The main fuse of a bomb disposal robot is reached through an opening in its deck, 66 mm across and 58 mm lengthwise, which needs a removable cover; 100 a year. Two M4 threaded inserts stand in the deck on the lengthwise centreline, 41 mm ahead of and behind the opening's middle. Their heads rise 1 mm, and a foam gasket 1.5 mm thick is to be squeezed to that height. The inserts are open below, into the hull, and each screw has a sealing ring, 4 x 8 x 1, under its head. A rail stands 47 mm to the left of the middle, and a cable runs 45 mm to the right. The cover sees rain, mud and gloved hands, and is taken off at each battery change.

With only two screws, the cover itself has to press the gasket along the sides between them. A flat 2 mm plate of 5052 aluminium does that over such a short span, and needs no bends.

It measures 84 x 104. Across, that leaves 9 mm of gasket beside the opening and stays within the 45 and 47 mm that cable and rail allow. Lengthwise it leaves 23 mm at each end, so the screws stand outside the opening, with almost 10 mm of plate between a hole and the opening's edge. Water that creeps under the plate at a screw then still has gasket in front of it. The gasket can't stop water that runs down a screw's thread and through the open insert into the hull; the sealing rings under the heads do that, so the cover must never be screwed on without them.

The holes are 4.5 for M4, which lets the cover settle on inserts that are a little off. The corners have 8 mm radii for gloved hands. The plate is laser-cut, tumbled to break its edges, and powder coated.

The model, in FreeCAD:

```python
"""Fuse hatch."""

import FreeCAD as App
import Part
from FreeCAD import Vector

CLEAR = {3: 3.4, 4: 4.5, 5: 5.5, 6: 6.6, 8: 9}  # ISO 273 clearance holes
FUSE_HATCH = (84, 104)
FUSE_SCREWS = [(0, -41), (0, 41)]
HATCH_T = 2


def drill(shape, points, d):
    """Holes square to the XY plane, right through."""
    holes = [Part.makeCylinder(d / 2, 2000, Vector(x, y, -1000)) for x, y in points]
    return shape.cut(holes)


width, length = FUSE_HATCH
hatch = Part.makeBox(width, length, HATCH_T, Vector(-width / 2, -length / 2, 0))
corners = [e for e in hatch.Edges if e.BoundBox.ZLength > HATCH_T / 2]
hatch = hatch.makeFillet(8, corners)
hatch = drill(hatch, FUSE_SCREWS, CLEAR[4])

result = hatch
Part.show(result)
```
